Design the propeller for the two rotors of a toy quadcopter that turn clockwise seen from above. It goes straight onto a motor shaft 1.0 mm across that stands 5.2 mm out of the motor's housing, and it must come off again by pulling. Around it is a guard with a round opening of 52 mm, on the same axis. It hovers at 24,000 rpm; at full throttle it gets 1.2 mN·m at 30,000 rpm, and should turn that into about 0.25 N of lift. It hits curtains and fingers, and an assembler must be able to tell it from its opposite-handed twin: the guard carries one raised dot for this hand. We use 200,000 a year.

With fingers nearby I want a blade that gives, so this is PP, injection moulded in one piece. Two blades reach 45.8 mm across and leave 3 mm to the guard.

The chord grows to 9 mm near mid-span. The blade's angle falls from about 29° at 6.7 mm radius to 11° at the tip, because the tip moves fastest. The section is cambered by about 6 %, and is 0.7 to 0.85 mm thick so that it fills, with edges thinned to 0.25 mm. Thinner would fly better.

At 30,000 rpm a blade of about 0.09 g pulls with 11 N. Its root has some 4 mm², so that is 3 MPa.

The hub is an 8 mm dome, hollow round a central post. As drawn, its crown will still sink: above the bore the post is solid, 3.2 mm across and 5.8 mm up to the crown, against walls of 0.7 mm. Before the mould is made, the hub needs a hole from the top, 1.6 mm across and 4.8 mm deep, which leaves 0.8 mm of wall round it and 1 mm over the shaft's end. The post's 0.95 mm bore presses onto 4 mm of shaft and stops 0.8 mm above the housing. One dot under each blade marks the hand.

The model, in build123d:

```python
"""Clockwise propeller. It turns about the z axis, and the top of the motor's housing lies at z = 27."""

import math
from build123d import *

THIN = 0.7  # PP pieces
RIB_DRAFT = 0.6  # degrees, on the hub's side and its post; the bore is straight
POD_TOP = 27
POD_ROOF = 0.8
SHAFT_L = 6
MOTOR_TOP = POD_TOP - POD_ROOF
HUB_R, HUB_Z, HUB_H, NECK_R, NECK_Z, BORE_D = 4, 34, 4, 1.6, 27.8, 0.95
BLADE = [(2.6, 1.2, -2.2, 0.2, 2.8, 0.85), (6.7, 2.1, -4.7, 0.3, 3.7, 0.8), (10.8, 2.4, -5.9, 0.3, 3.6, 0.8), (14.8, 2.4, -5.5, 0.3, 2.7, 0.8),
         (18.9, 2.1, -4.1, 0.2, 1.6, 0.75), (21.4, 1.7, -2.9, 0.1, 1.0, 0.75), (22.9, 1.0, -1.6, 0, 0.5, 0.7)]
AEROFOIL = [(0, 0), (0.06, 0.75), (0.2, 1), (0.5, 1), (0.75, 1), (0.88, 0.85), (1, 0)]
BLADE_EDGE, CAMBER = 0.25, 0.07
DOTS, DOT_D, DOT_H, DOT_PITCH = {-1: 1, 1: 2}, 1.0, 0.3, 2.2


def tan(degrees):
    return math.tan(math.radians(degrees))


def post(x, y, d, z0, z1, level=None, angle=RIB_DRAFT):
    """A round post or hole from z0 to z1 that is d across at level (its top), and narrows upward by angle."""
    level = z1 if level is None else level
    r0, r1 = (d / 2 + (level - z) * tan(angle) for z in (z0, z1))
    base = Plane((x, y, z0))
    return Solid.make_cone(r0, r1, z1 - z0, base) if angle else Solid.make_cylinder(d / 2, z1 - z0, base)


def camber(row, hand, share, lift=0.0):
    """A point of a blade's section, at a share of the chord from the leading edge, and lift over the camber line."""
    lead, trail, height, fall = row[1:5]
    chord = lead - trail
    return hand * (lead - share * chord), HUB_Z + height - share * fall + 4 * CAMBER * chord * share * (1 - share) + lift * math.hypot(1, fall / chord)


hand = -1

with BuildPart() as blade:
    for row in BLADE:
        back, face = ([camber(row, hand, share, way * max(full * row[5], BLADE_EDGE) / 2) for share, full in AEROFOIL] for way in (1, -1))
        with BuildSketch(Plane.YZ.offset(row[0])):
            with BuildLine():
                Spline(*back)
                Line(back[-1], face[-1])
                Spline(*face[::-1])
                Line(face[0], back[0])
            make_face()
    loft()
    y, z = camber(BLADE[1], hand, 0.5)
    for k in range(DOTS[hand]):
        add(post(BLADE[1][0] + k * DOT_PITCH, y, DOT_D, z - BLADE[1][5] / 2 - DOT_H, z, angle=0))
with BuildPart() as part:
    with BuildSketch(Plane.XZ):
        with BuildLine():
            CenterArc((0, HUB_Z), HUB_R, 0, 90)
            Polyline((0, HUB_Z + HUB_R), (0, HUB_Z - HUB_H), (HUB_R + HUB_H * tan(RIB_DRAFT), HUB_Z - HUB_H), (HUB_R, HUB_Z))
        make_face()
    revolve(axis=Axis.Z)
    with PolarLocations(0, 2):
        add(blade.part)
    with BuildSketch(Plane.XZ) as hollow:
        inside = HUB_R - THIN
        Polygon((NECK_R - 0.07, HUB_Z - HUB_H - 1), (inside + 0.06, HUB_Z - HUB_H - 1), (inside, HUB_Z + 0.6), (NECK_R, HUB_Z + 2.6), align=None)
    revolve(axis=Axis.Z, mode=Mode.SUBTRACT)
    add(post(0, 0, 2 * NECK_R - 0.2, NECK_Z, HUB_Z - HUB_H + 0.5, NECK_Z, -RIB_DRAFT))
    add(post(0, 0, BORE_D, NECK_Z, MOTOR_TOP + SHAFT_L, angle=0), mode=Mode.SUBTRACT)  # 0.05 tight on the 1 mm shaft
    chamfer(part.edges().group_by(Axis.Z)[0].sort_by(SortBy.RADIUS)[0], 0.3)

result = part.part
```
